This bracket carries a drone's camera, 40 mm wide and sweeping a radius of 24.4 mm about its level pitch axis, and is itself rolled by a motor behind; the datum is where the roll and pitch axes cross. The roll motor's 18 mm face lies 31 mm behind, with a 7 mm pilot, a wire bore and M2 threads 6.4 mm to each side; the pitch motor and an idle bearing, both 18 mm across, have their outer faces 22 mm left and right, with screw threads 6.4 mm above and below the axis, and the camera comes in from the front with the pitch motor and its 7 mm pilot, 0.8 mm high, already on. A fixed arm, 18 mm wide, rises from the roll axis between 38.5 and 40.5 mm behind the datum and must stop the roll just beyond 50 degrees each way; the camera and pitch motor weigh about 45 g and see 3.3 g, and 500,000 yokes are needed a year.

The camera's picture is only as steady as this bracket, so it is moulded in glass-filled PPS, with 2 mm walls. It is a U. Its back stands 29 mm behind the pitch axis, which leaves more than 4 mm for wires behind the turning camera.

The cheeks are 18 mm round at the pitch axis and narrow to an 11 mm band, which saves mass; the bending is greatest at the narrow end, but small even there. Across that height, 1.5 N at 29 mm stresses the two bands by less than 1 MPa. The inner corners have a 6 mm radius.

The left cheek has a groove 0.8 mm deep, open to the front, so the pitch motor's pilot can slide in with the camera. A 7.2 mm hole in the back centres the roll motor and passes the wires.

Two 3 mm pegs reach back at 15 mm from the roll axis and meet the fixed arm's flanks, so no separate stop is needed.

CAD program (build123d, mm):

```python
"""Roll yoke. The brief's datum, where the roll and pitch axes cross, is at (0, -77, 53); the camera faces -y, and z is up."""

import math
from functools import cache
from build123d import *

X, Y, Z = Vector(1, 0, 0), Vector(0, 1, 0), Vector(0, 0, 1)
SIDES = (1, -1)  # the nose points to -y, so +x is the aircraft's left
DRAFT = 0.6
LEAN = math.tan(math.radians(DRAFT))
PLAY = 0.2
SCREW_HOLE = 2.4
GIMBAL_Z = 53
PITCH_Y = -77
YOKE_Y = -48
CAMERA_HALF = 20
SERVO_D = 18
SERVO_H = 7.5
SERVO_PILOT = 7
SERVO_PILOT_H = 0.8
SERVO_HOLES = 6.4
BRACKET_T, BAND_HALF = 2, 5.5
YOKE_HALF = CAMERA_HALF + 2
ROLL_BACK = YOKE_Y + BRACKET_T + SERVO_H
ROLL_STOP_X, ROLL_STOP_DROP, ROLL_STOP_D = 15, 2.5, 3


def peg(at, d, length, way=Z, draft=DRAFT):
    """A boss or core pin, d across at its root; a negative length runs against way."""
    plane, tip = Plane(at, z_dir=way * math.copysign(1, length)), d / 2 - abs(length) * math.tan(math.radians(draft))
    return Solid.make_cone(d / 2, tip, abs(length), plane) if draft else Solid.make_cylinder(d / 2, abs(length), plane)


def both(*shapes):
    return [*shapes, *(shape.mirror(Plane.YZ) for shape in shapes)]


def symmetric(half):
    return half + [(-x, y) for x, y in half[::-1]]


SERVO_SCREWS = [(s * SERVO_HOLES, 0) for s in SIDES]


def servo_holes(place, pilot=True):
    """The holes in a bracket on which a gimbal motor's face lies at place."""
    sizes = [((x, y, 0), SCREW_HOLE) for x, y in SERVO_SCREWS] + [((0, 0, 0), SERVO_PILOT + PLAY)] * pilot
    return [place * peg(at, d, -BRACKET_T - 1, draft=0) for at, d in sizes]


ROLL_MOTOR = Plane((0, ROLL_BACK, GIMBAL_Z), X, -Y).location
PITCH_MOTOR = Plane((YOKE_HALF, PITCH_Y, GIMBAL_Z), Z, -X).location
PITCH_IDLER = Plane((-YOKE_HALF, PITCH_Y, GIMBAL_Z), -Z, X).location
ROTOR_FACE = Pos(0, 0, SERVO_H) * Rot(180, 0, 0)


def yoke_room(more=0.0):
    with BuildPart() as room:
        with BuildSketch(Plane.XY.offset(GIMBAL_Z)) as flat:
            Polygon(*symmetric([(YOKE_HALF + more + (PITCH_Y + 5 - y) * LEAN, y) for y in (PITCH_Y - 20, YOKE_Y + more)]), align=None)
            fillet(flat.vertices().group_by(Axis.Y)[-1], 6 + more)
        extrude(amount=2 * SERVO_D, both=True)
    return room.part


@cache
def make_roll_yoke():
    r = (SERVO_PILOT + PLAY) / 2
    with BuildPart() as groove:  # the pitch motor's pilot slides in from the front
        with BuildSketch(Plane((0, PITCH_Y, GIMBAL_Z), Y, X)):
            Circle(r)
            Polygon((0, -r), (0, r), (-12, r + 0.4), (-12, -r - 0.4), align=None)
        extrude(amount=2 * YOKE_HALF)
        add(yoke_room(SERVO_PILOT_H), mode=Mode.INTERSECT)
    with BuildPart() as yoke:
        with BuildSketch(Plane((0, YOKE_Y - 30, GIMBAL_Z))):
            RectangleRounded(2 * (YOKE_HALF + BRACKET_T), 60 + 2 * BRACKET_T, 6 + BRACKET_T)
        extrude(amount=SERVO_D, both=True)
        add(yoke_room(), mode=Mode.SUBTRACT)
        with BuildSketch(Plane((0, PITCH_Y, GIMBAL_Z), Y, X)):
            Circle(SERVO_D / 2)
            reach = YOKE_Y + BRACKET_T - PITCH_Y
            Polygon((1.5, 0.15 - SERVO_D / 2), (reach, -BAND_HALF), (reach, BAND_HALF), (1.5, SERVO_D / 2 - 0.15), align=None)
        extrude(amount=2 * YOKE_HALF, both=True, mode=Mode.INTERSECT)
        add(peg((0, YOKE_Y, GIMBAL_Z), SERVO_D, BRACKET_T, Y))
        add(both(peg((ROLL_STOP_X, YOKE_Y + BRACKET_T / 2, GIMBAL_Z - ROLL_STOP_DROP), ROLL_STOP_D, SERVO_H + 1.5 * BRACKET_T, Y)))  # roll stops: they meet the fixed arm's flanks
        add(servo_holes(ROLL_MOTOR * ROTOR_FACE) + servo_holes(PITCH_MOTOR, False) + servo_holes(PITCH_IDLER, False), mode=Mode.SUBTRACT)
        add(groove.part, mode=Mode.SUBTRACT)
    return yoke.part


result = make_roll_yoke()
```
